Please draw the target that trips the end-of-travel switches on a three-axis gantry. The switches are inductive, M8, with a range of 2 mm on steel. Their faces stand 2 mm from the bare aluminium that carries the target, and we want a 1 mm air gap to the target.

The narrowest mounting place is a flat land 8.5 mm wide on the lift column. It has no room for screw holes.

The switch trips as the target's leading edge reaches its middle. On the two horizontal axes the machine can run on 27 mm before the fixed stop, and the switch must still be covered there. The lift can run on 28 to 32 mm before it meets rubber buffers. Two targets serve the horizontal axes and two the lift: 80 a year.

An inductive switch sees steel at full range but aluminium at only about 40 %, here 0.8 mm. Bare aluminium 2 mm away is therefore ignored, and a steel strip on it is detected. That makes a separate steel target worth having.

The strip is 1 mm thick, which leaves the 1 mm gap asked for. It is 8 mm wide, as wide as the switch, and still fits the 8.5 mm land. With no room for holes, it is a plain rectangle with a flat back for glue.

At 30 mm long it still reaches 3 mm past the switch's middle at the horizontal axes' fixed stops. On the lift the switch can run off the end before the buffers stop it, so the controller must latch that signal. It is laser-cut from zinc-coated sheet.

The model, in CadQuery:

```python
"""Switch cam."""

import cadquery as cq

CAM_L = 30
CAM_T = 1

result = cq.Workplane("XY").box(CAM_L, 8, CAM_T, centered=(True, True, False))
```
